On top of a vacuum pump's motor, 230 V wiring needs an IP54 enclosure for splashed benches at 5 to 40 °C, 1,500 a year. In mm from the centre of the floor's underside, x toward the fan, the motor has a centred 96 × 74 pad with M4 threads at (±30, ±14), leads at (−40, 22) and an 8 mm earth post at (−6, 29); a circuit board lies 10 up, on 2.9 mm tapping screws that reach 7.9 below it, at (−44, −20), (11, −21), (−15, 19) and (12, 20), and a 116 × 78 lid has 3.5 mm tapping screws that reach 14 below it, at (±53, ±34), with 2 mm foam under floor and lid to be squeezed to 1.3. Glands sit 17 up: M16 at x = 4 and M12 at x = −22 on the −y side, M12 at x = −22 on the +y side, and M12 at y = −17.5 on the fan end, beside a switch at y = 12, 20 up, with a 28.7 × 22 cut-out and a hood 28 high.

Mains joints sit inside, so the plastic must not feed a fire: PC-ABS in a V0 grade. Injection moulding forms walls, board bosses, screw posts and stops in one shot; slides make the gland holes and the switch's cut-out.

The switch sets the height. Its hood reaches 20 + 14 = 34 mm, so the box is 34.5 mm high. Walls are 2.5 mm, with 1° of draft.

Foam seals only if its squeeze is controlled. Four feet under the floor and four stops on the rim, all 1.3 mm high, end the tightening there, a squeeze of 0.7/2 = 35%. The floor's screw holes are 6.1 mm wide, for steel sleeves that take the clamp load in place of the plastic.

The inner wall steps round each corner post, and the lid screws' holes are blind, so water that follows a screw stays outside. The posts are cored from below, because solid corners would sink. Board bosses lift the board to 10 mm, clear of the screws in the floor.

CAD program (FreeCAD, mm):

```python
"""Terminal box."""

import FreeCAD as App
import Part
from FreeCAD import Vector
from math import radians, sqrt, tan

SIDES = (-1, 1)
DRAFT = 1
BOX_L, BOX_W, BOX_H, BOX_R, WALL = 116, 78, 34.5, 5, 2.5
GASKET_GAP = 1.3
STOP_D = 5.6
BOX_FOOT_D = 9
POSTS = [(s * (BOX_L / 2 - BOX_R), t * (BOX_W / 2 - BOX_R)) for s in SIDES for t in SIDES]
GLAND_W, SWITCH_W, SWITCH_CUT = 17, 20, (28.7, 22)
CORD_U, FEED_U, FAR_CAP_U, GLAND_V = 4, -22, -22, 17.5  # each gland lies in line with its screw terminal
BOX_SCREWS = [(s * 30, t * 14) for s in SIDES for t in SIDES]
SLEEVE_D = 6  # the screws clamp steel sleeves, not the plastic
GATE_U = 6 - BOX_L / 2  # the sprue's stub stands beside the pad
BOARD_W = 10
MOTOR_LEADS = (-40, 22)
EARTH_POST = (-6, 29)
FLOOR_HOLES = [(MOTOR_LEADS, 10), (EARTH_POST, 8.5)]
TERMINAL_BOSSES = [(-44, -20), (11, -21), (-15, 19), (12, 20)]


def inset(z):
    """How far the draft brings a wall in at height z."""
    return (BOX_H - z) * tan(radians(DRAFT))


def wall(facing, along, w):
    """A place on a box's outer wall, z pointing out of it; facing is the wall's bearing from +u."""
    reach = (BOX_W if facing % 180 else BOX_L) / 2 - inset(w)
    bearing = App.Placement(Vector(), App.Rotation(Vector(0, 0, 1), facing))
    outward = App.Rotation(Vector(0, 1, 0), 90) * App.Rotation(Vector(0, 0, 1), 90)
    return bearing * App.Placement(Vector(reach, along, w), outward)


CORD_ENTRY, FEED_EXIT = wall(-90, CORD_U, GLAND_W), wall(-90, FEED_U, GLAND_W)
CAP_ENTRIES = [wall(0, -GLAND_V, GLAND_W), wall(90, -FAR_CAP_U, GLAND_W)]
MAINS_SWITCH = wall(0, 12, SWITCH_W)
TERMINAL_OPENINGS = [(CORD_ENTRY, 16), (FEED_EXIT, 12), (CAP_ENTRIES[0], 12), (CAP_ENTRIES[1], 12), (MAINS_SWITCH, None)]


def rounded(corners, z):
    """A closed outline at height z, with square corners given as (x, y, radius)."""
    points = [Vector(x, y, z) for x, y, r in corners]
    arcs = []
    for i, p in enumerate(points):
        r = corners[i][2]
        a = (points[i - 1] - p).normalize()
        b = (points[(i + 1) % len(points)] - p).normalize()
        arcs.append((p + a * r, p + (a + b) * (r * (1 - sqrt(0.5))), p + b * r))
    edges = []
    for i, (start, middle, end) in enumerate(arcs):
        edges.append(Part.Arc(start, middle, end).toShape())
        edges.append(Part.LineSegment(end, arcs[(i + 1) % len(arcs)][0]).toShape())
    return Part.Wire(edges)


def box_room(margin, post, z):
    """The inside of a box at height z, which keeps post away from each corner screw."""
    d = inset(z)
    u, v = BOX_L / 2 - margin - d, BOX_W / 2 - margin - d
    notch_u, notch_v = BOX_L / 2 - BOX_R - post - d, BOX_W / 2 - BOX_R - post - d
    quarter = [(u, notch_v, 2 - d), (notch_u, notch_v, 2 + d), (notch_u, v, 2 - d)]
    corners = quarter + [(-x, y, r) for x, y, r in reversed(quarter)]
    corners += [(-x, -y, r) for x, y, r in quarter] + [(x, -y, r) for x, y, r in reversed(quarter)]
    return rounded(corners, z)


def opening(place, thread):
    """A gland's hole, or the switch's cut-out, through a box's wall."""
    depth = WALL + 0.3
    if thread:
        hole = Part.makeCylinder(thread / 2 + 0.1, 2 * depth, Vector(0, 0, -depth))
    else:
        w, h = SWITCH_CUT
        hole = Part.makeBox(w, h, 2 * depth, Vector(-w / 2, -h / 2, -depth))
    return hole.transformed(place.toMatrix())


def box_form():
    form = Part.makeLoft([lid_outline(0), lid_outline(BOX_H)], True, True)
    return form.cut([Part.makeCone(2.6, 2.2, BOX_H - 17, Vector(u, v, 0)) for u, v in POSTS])


def lid_outline(z):
    """The box's outline at height z; the lid's is the one at the rim."""
    d = inset(z)
    u, v, r = BOX_L / 2 - d, BOX_W / 2 - d, BOX_R - d
    return rounded([(u, -v, r), (u, v, r), (-u, v, r), (-u, -v, r)], z)


room = Part.makeLoft([box_room(WALL, 4, WALL), box_room(WALL, 4, BOX_H)], True, True)
room = room.makeFillet(1, [e for e in room.Edges if e.CenterOfMass.z < WALL + 0.01])
box = box_form().cut(room)

added = [Part.makeCone(STOP_D / 2, STOP_D / 2 - 0.1, GASKET_GAP, Vector(u, v, BOX_H)) for u, v in POSTS]
added += [Part.makeCone(BOX_FOOT_D / 2 - 0.1, BOX_FOOT_D / 2, GASKET_GAP, Vector(u, v, -GASKET_GAP)) for u, v in BOX_SCREWS]
added.append(Part.makeCone(2.5, 2.6, GASKET_GAP, Vector(GATE_U, 0, -GASKET_GAP)))
added += [Part.makeCone(3.2, 3, BOARD_W - 1.5, Vector(u, v, 1.5)) for u, v in TERMINAL_BOSSES]
box = box.fuse(added).removeSplitter()

holes = [Part.makeCone(1.3, 1.45, 15.5, Vector(u, v, BOX_H + GASKET_GAP - 15.5)) for u, v in POSTS]
holes += [Part.makeCone(1.1, 1.2, BOARD_W - 1.5, Vector(u, v, 1.5)) for u, v in TERMINAL_BOSSES]
for (u, v), d in [(at, SLEEVE_D + 0.1) for at in BOX_SCREWS] + FLOOR_HOLES:
    holes.append(Part.makeCylinder(d / 2, 3 * WALL, Vector(u, v, -WALL)))
holes += [opening(*o) for o in TERMINAL_OPENINGS]

result = box.cut(holes).removeSplitter()
Part.show(result)
```
